We need the flange that joins a welded load fork to the swivel above it. The swivel's housing ends in a 148 mm rim, 20 mm thick, with six 9 mm holes on a 130 mm circle and an 80 mm bore. Taking the rim's lower face as datum, screw heads inside the bore come down to 6 mm above it; they must not be able to work out, and dust must stay out. Below, the flange is welded to the top of a steel tube 40 mm wide, which comes in under it from one side and ends 27 mm past its centre, and to four 6 mm ribs, two on each side of the tube. Two of the six holes lie square to the tube's line, so that all the nuts clear it. The joint carries 510 N m of bending and 1.2 kN of weight, and must come apart for service. Quantity is 40 a year.

Six bolts on a 130 mm circle share the bending. The most loaded takes about 4 x 510 / (6 x 0.13) = 2.6 kN, plus 0.2 kN of weight, which suits M8 with nuts underneath.

The tube below is only 40 mm wide, so the outer bolts pull on metal that overhangs it. I make the disc 20 mm thick to carry that, in S235 because it is welded. Its 148 mm diameter matches the rim.

A spigot 79.9 mm across and 4 mm high centres the fork in the bore. Its top stops 2 mm short of the screw heads, so a loose screw cannot back out. The disc has no centre hole and closes the housing against dust.

Turning gives the spigot and the face around it in one setting, so they are true to each other. The six 9 mm holes are then drilled. For welding, the disc is bolted face down to a thick flat plate, which has a hole to clear the spigot and holds the disc square to the fork, and its face is checked for flatness and squareness once it is cold. The disc is coated with the fork, but with the spigot and the face around it masked: a coat of 0.06 mm would bring the spigot to 80.02 mm, too big for the bore.

The model, in CadQuery:

```python
"""Fork collar."""

import cadquery as cq

CLEAR = {4: 4.5, 5: 5.5, 6: 6.6, 8: 9, 10: 11, 12: 13.5}
PILOT_H = 4
TAPER = (50, 80, 20, 15.5)  # taper roller bearing 32010, which sits in the housing's bore: its own bore, outside, width, outer ring's width
RIM_D = 148
RIM_PCD = 130
COLLAR_T = 20


def rim_profile(low, high):
    r = RIM_D / 2
    return [(r - 1, low), (r, low + 1), (r, high - 1), (r - 1, high)]


def collar_profile():
    pilot = TAPER[1] / 2 - 0.05
    return [(pilot - 1, PILOT_H), (pilot, PILOT_H - 1), (pilot, 0), *reversed(rim_profile(-COLLAR_T, 0))]


collar = (
    cq.Workplane("XZ")
    .polyline([(0, PILOT_H), *collar_profile(), (0, -COLLAR_T)])
    .close()
    .revolve(360, (0, 0, 0), (0, 1, 0))
    .copyWorkplane(cq.Workplane("XY", origin=(0, 0, PILOT_H)))
    .polarArray(RIM_PCD / 2, 30, 360, 6)
    .hole(CLEAR[8])
)

result = collar
```
